A six-rotor drone needs a top plate that ties its six arm roots together and carries the autopilot and a mast. Positions are from the craft's centre, y to the rear.

- Arms lie every 60 degrees, the first along x. Each root has a flat top, with M2.5 threads 68 mm out at ±7 mm and 97 mm out at ±14 mm.
- At full thrust each root pushes inward with about 70 N in the plate's plane.
- Four rubber damping balls snap in at (±16, ±22). Their necks are 6 mm and suit a 1.6 mm panel.
- Two M3 mast studs pass through at (±33.5, 0), with nuts below.
- Eight thin leads, up to 1.8 mm, rise side by side at y = 63 over a width of 26 mm.
- Used outdoors in dry weather, up to 35 °C.
- Ten a year.

Everything here lies in one plane: holes, leads and the arms' push. So the part is a flat sheet, routed and drilled from phenolic laminate. The damping balls set its thickness at 1.6 mm. That is enough for the arms: 70 N over four 2.5 mm screws is 70 / (4 x 2.5 x 1.6) = 4.4 MPa in the holes.

The outline is a star. Each tab is 38 mm wide at its end, 104 mm out, and widens inward, which leaves 3.8 mm of sheet beside the outer screw holes. Between the arms, arcs cut in to a radius of 78 mm, because sheet there would only add mass. Screw holes are 2.9 mm, ball holes 6 mm and stud holes 3.4 mm.

The leads rise through a 28 x 9 mm slot with round ends. Square rims could chafe the leads as the craft shakes, so they are rounded to 0.5 mm on both faces, which leaves 0.6 mm of straight wall between. Five smaller slots, a 24 mm centre hole and a window over each arm root take out more sheet.

The model, in CadQuery:

```python
"""Upper plate."""

from math import cos, radians, sin
import cadquery as cq

PLATE_T = 1.6
ARM_ANGLES = range(0, 360, 60)
UPPER_TAB, UPPER_WAIST = (104, 19), 78
POST_HOLES, FLANGE_HOLES = [(97, 14), (97, -14)], [(68, 7), (68, -7)]
SIGNAL_SLOT, SIGNAL_RIM_R = (0, 63, 28, 9), 0.5
UPPER_SLOT_R, UPPER_SLOT, UPPER_PORT_D = 58, (22, 6), 24
ROOT_WINDOW = (88, 28, 13)
DAMPERS = [(x, y) for x in (-16, 16) for y in (-22, 22)]
DAMPER_NECK = 6
MAST_X = 33.5


def polar(r, angle):
    return r * cos(radians(angle)), r * sin(radians(angle))


def spun(point, angle):
    (x, y), (c, s) = point, polar(1, angle)
    return x * c - y * s, x * s + y * c


def star(tab, waist):
    """Six tabs joined by scallops."""
    outline = cq.Workplane("XY").moveTo(tab[0], -tab[1])
    for a in ARM_ANGLES:
        corner, end = spun(tab, a), spun((tab[0], -tab[1]), a + 60)
        outline = outline.lineTo(*corner).threePointArc(polar(waist, a + 30), end)
    return outline.close()


windows = (
    cq.Workplane("XY")
    .polarArray(ROOT_WINDOW[0] - 4, 0, 360, len(ARM_ANGLES))
    .rect(ROOT_WINDOW[1] - 8, ROOT_WINDOW[2])
    .extrude(PLATE_T)
    .edges("|Z")
    .fillet(3)
)

x, y, width, height = SIGNAL_SLOT
plate = (
    star(UPPER_TAB, UPPER_WAIST)
    .extrude(PLATE_T)
    .edges("|Z")
    .fillet(4)
    .cut(windows)
    .pushPoints([(x, y)])
    .slot2D(width, height)
    .cutBlind(PLATE_T)
    .polarArray(UPPER_SLOT_R, 150, 240, 5)
    .slot2D(*UPPER_SLOT, 90)
    .cutBlind(PLATE_T)
    .pushPoints([(0, 0)])
    .circle(UPPER_PORT_D / 2)
    .cutBlind(PLATE_T)
)

# The leads' slot has rounded rims on both faces, against chafing
around_slot = cq.selectors.BoxSelector(
    (x - width / 2 - 1, y - height / 2 - 1, -1),
    (x + width / 2 + 1, y + height / 2 + 1, PLATE_T + 1),
)
plate = plate.faces("|Z").edges(around_slot).fillet(SIGNAL_RIM_R)

plate = (
    plate.pushPoints([spun(p, a) for a in ARM_ANGLES for p in POST_HOLES + FLANGE_HOLES])
    .circle(2.9 / 2)
    .cutBlind(PLATE_T)
    .pushPoints(DAMPERS)
    .circle(DAMPER_NECK / 2)
    .cutBlind(PLATE_T)
    .pushPoints([(-MAST_X, 0), (MAST_X, 0)])
    .circle(3.4 / 2)
    .cutBlind(PLATE_T)
)

result = plate
```
